Background: a flooded underwater vehicle needs buoyancy in every free corner. One pocket lies outboard of each electronics housing, inside the hull's round rim.

Each block must:
- give at least 2.5 kg of lift in the sea, down to 100 m;
- fit between two upright frames 300 mm apart, from 238 ahead of the hull's centre to 62 aft;
- clear a housing of 180 mm diameter, whose axis runs fore and aft 516 outboard at mid-height;
- lie between other blocks whose faces are 93 above and below mid-height, out to 650 outboard;
- clear the hull's inner skin, an arc of radius 141 about a circle of radius 592 round the hull's centre;
- go in from above before the upper block, and fit either side.

Twelve are needed a year.

The pocket is curved, but at twelve a year a straight block that can be sawn is worth more than the last bit of volume. The section has six sides: 186 mm high, 68 mm wide, with the two outboard corners cut off to follow the rim. The tightest place is the forward end, where the hull curves in; there the block still clears the skin by about 3.5 mm.

Its inboard face stands 608 mm out, 2 mm from the housing. The length of 298 mm leaves 2 mm between the frames.

Rigid closed-cell foam holds its volume at depth where a soft one would shrink. The section of 117 cm² gives 3.5 litres, which lifts 3.1 kg if the foam weighs 150 kg/m³. The strip is ripped to its section and cut to length. Top and bottom are alike, so one block serves both sides.

The part in CadQuery (millimetres):

```python
"""Rim foam. x runs outboard and y up, both from the hull's centre; z runs along the block from one end."""

import cadquery as cq

SIDE_FOAM_L = 298
RIM_FOAM = [(608, -93), (650, -93), (676, -58), (676, 58), (650, 93), (608, 93)]  # (outboard, up), outboard of the housing

result = cq.Workplane("XY").polyline(RIM_FOAM).close().extrude(SIDE_FOAM_L)
```
